A welded steel platform section, 2,540 mm long and 4,000 mm wide, needs an edge member along each of its two 2,540 mm sides. At both corners it meets a beam 80 mm wide and 140 mm high, flush on top and outside. Measured from one outer corner, three more beams of that section butt against its inner face, centred at 888.5, 1,737 and 2,287 mm, and deck plate is welded on top. The section rests on screws 105 mm from each end, and two people with a wheel may put 3 kN on the middle of the span. It stands indoors and is painted; 24 are needed a year.

This is a beam on two supports 2,330 mm apart, and its height and width have to match its neighbours at the corners. A stock box section of 80 x 140 mm does that, in S235 because it is welded all round.

With a 5 mm wall and rounded corners the section modulus is 74,000 mm³. The 3 kN then gives 3,000 x 2,330 / 4 / 74,000 = 24 MPa and a sag of 0.7 mm, so the deck feels firm underfoot.

Both ends are sawn at 45 degrees. The outer side is 2,540 mm long and the inner one 2,380 mm. The mitres close the tube at the corners, so no end caps are needed, and the weld runs round the full section. The faces stay plain: the cross beams butt against the inner side and are welded there, so no holes are needed.

The model, in FreeCAD:

```python
"""Long beam. It lies along z, with its outer side toward +x and its height along y; the outer corner to measure from is at x = 40, z = -40."""

import math
import FreeCAD as App
import Part
from FreeCAD import Vector

PLATFORM = (5000, 4000, 150)
FLOOR = PLATFORM[2]


def rounded_bar(wide, high, radius, z0, z1):
    """A bar along z, centred on the axis, with its long edges rounded."""
    bar = Part.makeBox(wide, high, z1 - z0, Vector(-wide / 2, -high / 2, z0))
    return bar.makeFillet(radius, [e for e in bar.Edges if e.Length > max(wide, high) + 1])


DECK_THICK, DECK_GRID = 10, (2, 4)  # eight plates that the laser's table takes, butt welded and ground flush
DECK_PLATE = (PLATFORM[0] / DECK_GRID[0], PLATFORM[1] / DECK_GRID[1])
BEAM = (80, FLOOR - DECK_THICK)
BEAM_WALL = 5
SPLIT = DECK_PLATE[0] - BEAM[0] / 2

wide, high = BEAM
length = PLATFORM[0] - SPLIT - wide
start, end = -45, 45  # a mitre moves its end by the tangent times x

a, b = (wide * math.tan(math.radians(m)) for m in (start, end))
outer = rounded_bar(wide, high, 2 * BEAM_WALL, -wide, length + wide)
inner = rounded_bar(wide - 2 * BEAM_WALL, high - 2 * BEAM_WALL, BEAM_WALL, -wide, length + wide)
tube = outer.cut(inner)

corners = [(-wide, -a), (wide, a), (wide, length + b), (-wide, length - b)]
points = [Vector(x, -high, z) for x, z in corners]
side = Part.Face(Part.makePolygon(points + points[:1]))
tube = tube.common(side.extrude(Vector(0, 2 * high, 0)))

result = tube
Part.show(result)
```
